- Carries 24 block magnets, 28 x 10 x 4 mm, in a row at 12 mm pitch with poles alternating, and leads their field from one to the next. Part of a linear motor's track.
- Each magnet must sit within 2 electrical degrees of its place (180° per pitch).
- The plate lies on a flat seat in a 45.2 mm wide channel. Three lie end to end at 288 mm pitch.
- From the plate's middle, the seat has M3 threads at x = ±24, ±72 and ±120, y = ±18.5, and a 4 mm pin at (-48, -18.5) standing 6.5 mm high.
- Magnet tops must come 8 mm above the seat; the motor's iron passes 1 mm above them and pulls with 360 N.
- It must not go down turned round.
- Dry hall; 600 a year.

With 4 mm magnets topping out at 8 mm, 4 mm is left beneath them for the field. The magnets give about 1.3 × 4 / (4 + 1) = 1.0 T, and half of each 10 mm magnet's flux runs along the plate: 1.0 × 5/4 = 1.3 T. Mild steel carries that without saturating, so cheap S235 will do.

The plate is 5 mm thick, with pockets 1 mm deep that place the magnets. A pocket is 0.2 mm larger than its magnet, so the magnet can be off by 0.1 mm, or 1.5 electrical degrees. Round reliefs of 3 mm at the corners let a milling cutter make room for square magnets.

The bar is milled, ground flat and nickel plated against rust. At 287.8 mm it leaves a 0.2 mm gap to its neighbour. The 4.03 mm pin hole lies off both middle lines, so a turned plate will not seat. It is reamed after plating, because the plate's shift on its pin adds to the magnet's in its pocket. A 4.1 mm hole would let the plate shift by 0.05 mm. With the pocket's 0.1 mm, a magnet could then be 0.15 mm or 2.25 electrical degrees off its place, which misses the limit of 2 by 0.25. The 4.03 mm hole allows 0.015 mm, which makes 0.115 mm in all, or 1.7 degrees.

The part in CadQuery (millimetres):

```python
"""Magnet plate."""

import cadquery as cq

CLEARANCE = {3: 3.4, 4: 4.5, 5: 5.5}
LEAD_IN = 0.3
POLE_PITCH = 12
POLES = 24
PLATE_L, PLATE_W, PLATE_T = POLE_PITCH * POLES, 45, 5
PLATE_GAP = 0.2
TRACK_PITCH, TRACK_SPAN = 4 * POLE_PITCH, 37
MAGNET_L = 10
MAGNET_W = 28
POCKET_DEPTH, POCKET_PLAY, POCKET_RELIEF_D = 1, 0.2, 3  # a pocket holds each magnet within 1.5 electrical degrees
POCKET_L = MAGNET_L + POCKET_PLAY
POCKET_W = MAGNET_W + POCKET_PLAY
PLATE_PIN = (-TRACK_PITCH, -TRACK_SPAN / 2)  # off both middle lines, so that a plate cannot go down turned round
PLATE_PIN_HOLE_D = 4.03  # reamed after plating; with the pocket's play it keeps each magnet within 1.7 electrical degrees


def row(count, pitch):
    """Evenly spaced places about zero."""
    return [(k - (count - 1) / 2) * pitch for k in range(count)]


def grid(xs, ys):
    return [(x, y) for x in xs for y in ys]


PLATE_SCREWS = grid(row(PLATE_L // TRACK_PITCH, TRACK_PITCH), row(2, TRACK_SPAN))

pocket = (
    cq.Sketch()
    .rect(POCKET_L, POCKET_W)
    .rarray(POCKET_L - POCKET_RELIEF_D, POCKET_W, 2, 2)
    .circle(POCKET_RELIEF_D / 2)
    .reset()
    .clean()
)

plate = (
    cq.Workplane("XY")
    .box(PLATE_L - PLATE_GAP, PLATE_W, PLATE_T, centered=(True, True, False))
    .faces(">Z")
    .workplane(origin=(0, 0, PLATE_T))
    .rarray(POLE_PITCH, 1, POLES, 1)
    .placeSketch(pocket)
    .cutBlind(-POCKET_DEPTH)
    .faces(">Z")
    .workplane(origin=(0, 0, PLATE_T))
    .pushPoints(PLATE_SCREWS)
    .hole(CLEARANCE[3])
    .faces("<Z")
    .workplane(origin=(*PLATE_PIN, 0))
    .cskHole(PLATE_PIN_HOLE_D, PLATE_PIN_HOLE_D + 2 * LEAD_IN, 90, PLATE_T)
)

result = plate
```
